Each finger of a robot's gripper is driven by a worm wheel, and this part passes the wheel's torque to two links, one at each end. Measure along its axis from the middle.

Two side plates hold it, from 13 to 18 mm either way, with 10 mm holes. The wheel sits between them. It has a 12 mm bore and a 20 mm hub, and is held by a 3 mm cross pin at +9 mm. The links lie from 18.5 to 22.5 mm either way, each with a 7 mm square hole. Seen from the + end, the squares stand 4.09 degrees clockwise from the pin, so that one wheel suits both fingers. A washer and an M3 screw keep each link on.

Torque is 5 N m, 7 at the peak, shared by the links. The ends are out in the wet. We'll need 40 a year.

It is a short stepped shaft with its ends in the wet, so I turn it from 303 stainless and mill the squares.

The middle is 11.97 mm for the wheel's bore and 25.8 mm long, which leaves 0.1 mm to each side plate. The 9.95 mm journals run in the plates' holes.

The squares are 6.94 mm, 0.06 less than the links' holes, and are cut out of the journals. The step left at 18.5 mm is the links' stop. Each square ends 0.3 mm short of the link's outer face, so the washer clamps the link and not the shaft. With 3.5 N m at each end, a square sees about 50 MPa in torsion. Both are turned 4.09 degrees from the pin hole, as the wheel needs.

The reamed pin hole is 2.98 mm, a press fit. At the peak the pin carries 7 N m / 12 mm = 580 N in each of its two shear planes, or 83 MPa.

CAD program (CadQuery, mm):

```python
"""Finger shaft."""

import cadquery as cq

SLIP = 0.03  # comes off a shaft that is pushed in by hand
GRIP_TEETH = 22
GRIP_WHEEL_BORE = 12
GRIP_PIN_D = 3
GRIP_PIN_Z = 9
GRIP_HALF = 13
LINK_T = 4
LINK_Z = 18.5
PIVOT_D = 10
LINK_SQUARE, SQUARE_PLAY = 7, 0.06  # a milled square in a broached one: 36 and 50 MPa in torsion at 5 and 7 N m a wheel
SQUARE_SHORT = 0.3
GRIP_PHASE = 90 / GRIP_TEETH  # a quarter of a tooth, so that one wheel serves both sides of the worm

LINK_TOP = LINK_Z + LINK_T


def pivot_shaft(d, turn):
    """A shaft between the gripper's cheeks, with a driving square for a link at each end."""
    inside, journal = GRIP_HALF - 0.1, PIVOT_D - 0.05
    side = LINK_SQUARE - SQUARE_PLAY
    square = (
        cq.Workplane("XY")
        .box(side, side, 2 * (LINK_TOP - SQUARE_SHORT))
        .edges("|Z")
        .fillet(0.25)
        .rotate((0, 0, 0), (0, 0, 1), turn)
    )
    return (
        cq.Workplane("XY")
        .cylinder(2 * inside, d / 2)
        .union(cq.Workplane("XY").cylinder(2 * LINK_Z, journal / 2))
        .union(square)
        .faces(">Z")
        .workplane(origin=(0, 0, 0))
        .hole(3, 9 - SQUARE_SHORT)
        .faces("<Z")
        .workplane(origin=(0, 0, 0))
        .hole(3, 9 - SQUARE_SHORT)
    )


pin_hole = (
    cq.Workplane("YZ")
    .center(0, GRIP_PIN_Z)
    .circle((GRIP_PIN_D - 0.02) / 2)
    .extrude(GRIP_WHEEL_BORE, both=True)
)

result = pivot_shaft(GRIP_WHEEL_BORE - SLIP, -GRIP_PHASE).cut(pin_hole)
```
